Between the neckline and the left arm opening of a robot's breastplate, a small dark trim piece should cover the narrow strip of shell. Positions are from the chest's mid-plane and the floor, seen from the front. The neckline's edge runs from 60 mm out at 1,381 mm through 76 mm at 1,402 mm to 83 mm at 1,430 mm. A shoulder ring begins 85 mm out. The shell is 2.5 mm thick and leans back by about 28 mm between 1,376 and 1,421 mm; its surface file is supplied. It has a 2.7 mm hole at 77 mm out, 1,386 mm high, and a 2.7 × 3.7 mm slot at 80.5 mm, 1,404 mm, pointing at the hole. The breastplate comes off forward for service with this trim on it. There is no load beyond handling, and 20 are needed a year.

The strip is under 17 mm wide and lies on a surface that leans and curves, so a flat blank would not sit down on it. A PA12 powder print takes the shell's own curve, offset 0.15 mm for the glue, and is painted.

I make it 1.65 mm thick, which puts its face 1.8 mm above the shell. It spans 1,372 to 1,421 mm. The inner edge keeps about 0.3 mm behind the neckline, and the outer edge stops at 84.7 mm, just short of the ring. It therefore rests on the breastplate alone and leaves with it.

Two 2.4 mm pegs point straight back, the way the piece is put on. The round hole fixes it, and the slot stops it turning while allowing for print scatter over 18 mm.

The part in FreeCAD (millimetres):

```python
"""Left collar yoke."""

import math
import FreeCAD as App
import Part
from FreeCAD import Vector

PANEL = 1.8  # panels bonded on the shells
BOND = 0.15  # glue line
TRIM_PEG_D, TRIM_PEG_L = 2.4, 2.2  # a panel's pegs reach so far into a shell
FAR = 400  # beyond any piece
BUST, BUST_R, BUST_UP = (65, -66, 1260), 58, 78
CHEST_ROWS = ((1168, 104, -90, 81, 2.4, 0, 0), (1200, 106, -91, 82, 2.4, 0, 0), (1235, 109, -92, 86, 2.5, 0, 0), (1270, 112, -92, 89, 2.6, 0, 0), (1305, 112, -88, 89, 2.7, 0, 2), (1340, 110, -80, 86, 2.8, 0, 4),
              (1370, 108, -66, 79, 2.8, 0, 6), (1400, 105, -49, 70, 2.7, 0, 8), (1422, 98, -38, 62, 2.5, 0, 10), (1437, 81, -33, 57, 2.2, 0, 11), (1450, 59, -32, 53, 2.1, 0, 10))
NECK_ROWS = ((1466, 44, -32, 50, 2, 0, 9), (1485, 41, -33, 49, 2, 0, 8), (1515, 41, -33, 49, 2, 0, 8), (1540, 35, -27, 43, 2, 0, 8))
LEVELS, POINTS, CROWD = 46, 56, 0.35
ARMHOLE_X = 85
COLLAR = ((68, 1391), (76.3, 1402), (81, 1421), (ARMHOLE_X - 0.3, 1421), (ARMHOLE_X - 0.3, 1372), (77, 1376))
TRIM_PEGS = ((77, 1386), (80.5, 1404))


def even(rows, count):
    """Sections at even steps on curves that pass through the rows without overshoot."""
    steps = [math.hypot(b[0] - a[0], max(abs(v - u) for u, v in zip(a[1:4], b[1:4]))) for a, b in zip(rows, rows[1:])]
    rates = [[(v - u) / h for u, v in zip(a, b)] for a, b, h in zip(rows, rows[1:], steps)]
    slopes = [rates[0], *([2 * p * q / (p + q) if p * q > 0 else 0 for p, q in zip(a, b)] for a, b in zip(rates, rates[1:])), rates[-1]]
    out = []
    for i in range(count):
        s, k = i * sum(steps) / (count - 1), 0
        while k < len(steps) - 1 and s > steps[k]:
            s, k = s - steps[k], k + 1
        t, h = s / steps[k], steps[k]
        out.append([(1 + 2 * t) * (1 - t) ** 2 * a + t * (1 - t) ** 2 * h * p + t * t * (3 - 2 * t) * b + t * t * (t - 1) * h * q for a, b, p, q in zip(rows[k], rows[k + 1], slopes[k], slopes[k + 1])])
    return out


def soft_max(a, b, blend):
    h = max(blend - abs(a - b), 0) / blend
    return max(a, b) + h * h * blend / 4


def bump(x, z, x0, z0, wide, high):
    return math.exp(-((x - x0) / wide) ** 2 - ((z - z0) / high) ** 2)


def chest_relief(p):
    """The breastplate's two domes, and the collar bones in the skin."""
    if p.y > 0:
        return p
    r = math.hypot(p.x, p.y)
    along = (abs(p.x) * BUST[0] + p.y * BUST[1]) / r
    rise = (p.z - BUST[2]) * (BUST_R / BUST_UP if p.z > BUST[2] else 1)
    chord = BUST_R ** 2 - rise ** 2 - (BUST[0] ** 2 + BUST[1] ** 2 - along ** 2)
    out = soft_max(r, along + math.sqrt(chord), 9) if chord > 0 else r
    bones = 3 * bump(abs(p.x), p.z - 0.15 * abs(p.x), 42, 1411, 28, 8) - 2.5 * bump(p.x, p.z, 0, 1424, 13, 12)
    return Vector(p.x * out / r, p.y * out / r - bones, p.z)


def section(row):
    """Points round one section, from the back, closer together in front."""
    z, half, front, back, n, x, mid = row
    points = []
    for k in range(POINTS):
        t = math.pi * ((2 * k + 1) / POINTS - 1)
        t -= CROWD * math.sin(t)
        across, ahead = math.sin(t), math.cos(t)
        depth = mid - front if ahead > 0 else back - mid
        r = (abs(across) ** n + abs(ahead) ** n) ** (-1 / n)
        points.append(chest_relief(Vector(x + half * r * across, mid - depth * r * ahead, z)))
    return points


def contours(rows):
    """Each section of the form: its points, their level normals, and how far the surface leans out at each."""
    rings, found = [section(row) for row in even(rows, LEVELS)], []
    for i, ring in enumerate(rings):
        below, above = rings[max(i - 1, 0)], rings[min(i + 1, len(rings) - 1)]
        normals = [(ring[(k + 1) % len(ring)] - ring[k - 1]).cross(Vector(0, 0, 1)).normalize() for k in range(len(ring))]
        found.append((ring, normals, [(a - b).dot(n) / (a.z - b.z) for a, b, n in zip(above, below, normals)]))
    return found


CHEST = contours(CHEST_ROWS + NECK_ROWS)


def hull(form, grow=0):
    """The form as a solid, grown square to its surface."""
    wires = []
    for ring, normals, slopes in form:
        mean = sum(slopes) / len(slopes)
        lift = -grow * mean / math.hypot(1, mean)
        points = [p + n * (grow * math.hypot(1, s) + s * lift) + Vector(0, 0, lift) for p, n, s in zip(ring, normals, slopes)]
        curve = Part.BSplineCurve()
        curve.interpolate(Points=points, PeriodicFlag=True, Parameters=[float(k) for k in range(len(points) + 1)])
        wires.append(Part.Wire([curve.toShape()]))
    return Part.makeLoft(wires, True, False, False, 8)


def front_zone(outline, y0=-FAR, y1=0):
    """A prism along y on an outline of (x, z)."""
    points = [Vector(x, y0, z) for x, z in outline]
    return Part.Face(Part.makePolygon(points + points[:1])).extrude(Vector(0, y1 - y0, 0))


def spot(body, x, z):
    """The place on a body that is seen from the front at (x, z)."""
    inside = Part.makeLine(Vector(x, -FAR, z), Vector(x, 0, z)).common(body)
    return Vector(x, min(v.Y for v in inside.Vertexes), z)


def trim_peg(at, long):
    """A peg that points to the front, and reaches so far behind its place."""
    r = TRIM_PEG_D / 2
    profile = ((0, -long), (r - 0.3, -long), (r, 0.3 - long), (r, 8), (0, 8), (0, -long))
    face = Part.Face(Part.makePolygon([at + Vector(x, -out, 0) for x, out in profile]))
    return face.revolve(at, Vector(0, -1, 0), 360)


def panel(form, pegs, zone):
    """A panel that is pegged and bonded on the form."""
    body = hull(form)
    bosses = [trim_peg(spot(body, x, z), TRIM_PEG_L) for x, z in pegs]
    return hull(form, PANEL).common(zone).cut(hull(form, BOND).cut(bosses))


result = panel(CHEST, TRIM_PEGS, front_zone(COLLAR))
Part.show(result)
```
